Operators tie loads to a lifting deck with light straps, and need something under its edge to loop them over. The edge has a flat steel underside 70 mm wide, and the tie point's centre is 15 mm in from the outer face, beyond which nothing may project. A strap loop is up to 35 mm wide and pulls sideways with 1 kN, at worst right at the free end, and 180 tie points are needed a year.

A short round bar that hangs from the underside is enough, and its round side has no edges to cut a strap. At 45 mm long it takes the 35 mm loop with 10 mm to spare.

The pull bends it at its root. With 1 kN at the very tip, a 16 mm bar sees 112 MPa, about half the yield of S235. At 15 mm from the outer face its 8 mm radius leaves 7 mm, room for a weld all round that stays inside the edge.

It is sawn from plain bar with square ends. A hook or head would hold the loop better, but it would need another operation, and a tight strap stays near the root.

The part in CadQuery (millimetres):

```python
"""Deck peg. It is drawn lying along x: its root is at x = 0, and +x points down from the deck's edge."""

import cadquery as cq

PEG = dict(d=16)
PEG_L = 45

result = cq.Workplane("YZ").circle(PEG["d"] / 2).extrude(PEG_L)
```
